- Long side member of a removable slat table in a laser cutter. It ties the two end tubes together and keeps the loose slats from sliding out sideways.
- Datum: the table's middle, and its underside at z 0.
- The end tubes' facing sides are 3140 mm apart; it is welded between them.
- Slat ends at x ±765, from z 45 to 125. The bed's girders begin at x ±810.
- Nothing may rise above the slat tips at z 125. From x ±792 outward the moving gantry passes over at z 120.
- Sheets rest on other members. When the table is lifted by its ends it weighs up to 350 kg, clinging slag included; allow half of that on each side.
- Slag and sparks fall nearby.
- 600 a year.

Lifting is the load case: 175 kg, or 1717 N, spread over 3140 mm gives 1717 x 3140 / 8 = 674 Nm. A 40 x 100 x 4 tube set upright has a section modulus of 23,100 mm³, so the stress is 29 MPa, and it sags about 2.8 mm. A flat bar would do for strength but would twist when the frame is handled.

The 45 mm between slat ends and girder admits the 40 mm width. With its inner face at x 766 the tube holds the slats with 1 mm of play at each end, and 4 mm stays free to the girder. Its top, at z 100, is 25 mm below the slat tips and so out of the sheet's way, and 20 mm below the gantry.

It is standard S235 tube, sawn square to 3140 mm, with no holes.

The part in FreeCAD (millimetres):

```python
"""Table side, drawn about its own middle, which lies at x 786 or -786, y 0 and z 50 from the table's datum."""

import FreeCAD as App
import Part
from FreeCAD import Vector

TABLE_HALF_L = 1630
SIDE_TUBE, END_TUBE = (40, 100, 4), (60, 100, 4)


def prism(w, h, r, a, b):
    """A w by h bar along Y from a to b, centred on the axis, its long edges rounded."""
    bar = Part.makeBox(w, b - a, h, Vector(-w / 2, a, -h / 2))
    long_edges = [e for e in bar.Edges if e.BoundBox.YLength > (b - a) / 2]
    return bar.makeFillet(r, long_edges)


def tube(size, a, b):
    w, h, wall = size
    outer = prism(w, h, 2 * wall, a, b)
    inner = prism(w - 2 * wall, h - 2 * wall, wall, a, b)
    return outer.cut(inner)


result = tube(SIDE_TUBE, END_TUBE[0] - TABLE_HALF_L, TABLE_HALF_L - END_TUBE[0])
Part.show(result)
```
